Carries drive from a differential's side gear to a swinging half shaft. z runs outward from the differential's centre.

- Side gear: from z = 3.2 to 8.5, bore 5.05 mm with a flat 2.03 mm from the axis. The part must stay in the gear endwise; anything holding it there has room down to z = 0.2.
- An O-ring 5 x 1 seals on it at z = 9 to 10. The differential's hub, bore 5.05 mm, ends at z = 14.5.
- Half shaft: 4.4 mm thick, with a 7 mm ball centred at z = 26 and a cross pin 2 x 12 mm. The ball's inner end is at z = 23.5, and a rubber ring 4 x 1.5 cushions it.
- The shaft swings 16 degrees down and 8 degrees up while turning.
- Torque 0.6 N m at stall. Grit outside.
- 48 a year.

The narrow stem decides the material. The flat is only 3 mm wide and 5.4 mm long, and 0.6 N m on a lever of about 1 mm presses its edge with some 600 N. That calls for 42CrMo4, turned from bar.

The stem is 4.99 mm and reaches z = 3.1, 0.1 mm past the gear. A washer on an M2 screw in its end therefore clamps the stem and leaves the gear free. The flat stops at z = 8.5, before the O-ring, which needs a full round to seal on.

Outside the hub, a collar 8 mm across grows into a 12 mm cup with walls of 2.45 mm. Its bore is 7.1 mm for the ball, with a floor at z = 22 for the rubber ring. The mouth flares to 10.6 mm, which clears the shaft at 16 degrees. A 2.2 mm slot takes the pin and runs 4.5 mm behind the ball's centre, ample for the pin's ends, which move 1.7 mm as it tilts.

The model, in CadQuery:

```python
"""Output cup."""

import cadquery as cq

BIG = (10, 15, 4)
DIFF_BEARING_Y = 10.5
SIDE_HUB_END = 8.5
PIN_SLOT = 2.2
CUP_R, CUP_BORE_R, CUP_MOUTH, CUP_DEPTH, SLOT_DEPTH = 6, 3.55, 3.5, 4, 4.5
PIVOT_Y = 19
KINGPIN_OFFSET = 7
CUP_Y = PIVOT_Y + KINGPIN_OFFSET


def spun(points, z=0):
    """A profile of (radius, height) revolved about the z axis, from height z."""
    return cq.Workplane("XZ", origin=(0, 0, z)).polyline(points).close().revolve(360, (0, 0), (0, 1))


def drilled(z, d, depth):
    """A blind hole that ends in the drill's point."""
    return spun([(0, 0), (d / 2, 0), (d / 2, depth), (0, depth + 0.3 * d)], z)


HUB_END = DIFF_BEARING_Y + BIG[2]
CUP_FLAT = 2
CUP_TIP = 3.1
CUP_TAP = 6.2

OUTPUT_OUTSIDE = [(2.2, CUP_TIP), (2.495, CUP_TIP + 0.3), (2.495, HUB_END + 0.1), (4, HUB_END + 0.1), (4, 18), (CUP_R, 20), (CUP_R, CUP_Y + CUP_MOUTH)]

# The bore of the drive cup, from its mouth to its floor
SOCKET = [(CUP_R - 0.7, CUP_Y + CUP_MOUTH), (CUP_BORE_R, CUP_Y + 1), (CUP_BORE_R, CUP_Y - CUP_DEPTH), (0, CUP_Y - CUP_DEPTH)]

pin_slot = cq.Workplane("XY", origin=(0, 0, CUP_Y - SLOT_DEPTH)).box(
    2 * CUP_R + 2, PIN_SLOT, SLOT_DEPTH + CUP_MOUTH, centered=(True, True, False)
)
flat = cq.Workplane("XY", origin=(CUP_FLAT, 0, CUP_TIP)).box(
    1, 6, SIDE_HUB_END - CUP_TIP, centered=(False, True, False)
)

cup = (
    spun([(0, CUP_TIP), *OUTPUT_OUTSIDE, *SOCKET])
    .cut(pin_slot)
    .cut(flat)
    .cut(drilled(CUP_TIP, 2, CUP_TAP - 0.6))
    .cut(drilled(CUP_TIP, 1.6, CUP_TAP + 1))
)

result = cup
```
